Eleven cables and hoses climb a column of a gantry robot, from a junction box to a clamp. They need a cover against knocks, open at both ends, that comes off for service.

All sizes in mm from the centre of the cover's four fixing holes, on a flat upright panel:

- Fixing: M8 threads in the panel, 360 apart across and 560 apart in height.
- Cables: up to 17 thick, their middles 40 off the panel.
- Clamp inside the cover: 312 wide, 60 high off the panel, its middle 295 above the centre.
- Below, an air valve's foot begins at 353 under the centre. Above, the panel ends at 370.
- Indoors, dust and oil mist.
- Twelve a year.

A hat section gives a cover and its fixing flanges in one piece of sheet. Inside it measures 317.5 x 73.75 mm, so the 312 x 60 mm clamp fits with about 2.7 mm on each side.

The lips stick out 35 mm from the middle of the side walls. That leaves room for an M8 head beside the wall, and the four 9 mm holes give the screws some play. With the screws in the open, the cover comes off without touching the cables.

The length is 680 mm: it covers the clamp and ends 13 mm above the valve's foot.

At twelve a year it is laser-cut from 2.5 mm DC01 and folded with four bends, lips first, then powder-coated. No tool has to be made.

CAD program (build123d, mm):

```python
"""Cable duct. x runs up the panel, y across it and z off it; the origin is the centre of the four holes, on the panel's face."""

from build123d import *

TROUGH_T = 2.5
TROUGH_R = 3
DUCT_W, DUCT_H, DUCT_LIP, DUCT_L, DUCT_BOLTS = 320, 75, 35, 680, (560, 360)


def row(count, pitch, middle=0):
    return [middle + (k - (count - 1) / 2) * pitch for k in range(count)]


def corners(a, b, x=0, y=0):
    return [(u, v) for u in row(2, a, x) for v in row(2, b, y)]


def holes(points, d):
    with Locations(*points):
        Hole(d / 2)


def folded(half, length):
    """Sheet along x, folded to a symmetric section; half gives the corners of its middle line, from the centre outward."""
    with BuildPart() as p:
        with BuildSketch(Plane.YZ):
            with BuildLine():
                FilletPolyline(*[(-y, z) for y, z in half[::-1]], *half, radius=TROUGH_R + TROUGH_T / 2)
            trace(line_width=TROUGH_T)
        extrude(amount=length / 2, both=True)
    return p.part


DUCT_FOLD = [(DUCT_W / 2, DUCT_H), (DUCT_W / 2, TROUGH_T / 2), (DUCT_W / 2 + DUCT_LIP, TROUGH_T / 2)]

with BuildPart() as p:
    add(folded(DUCT_FOLD, DUCT_L))
    holes(corners(*DUCT_BOLTS), 9)

result = p.part
```
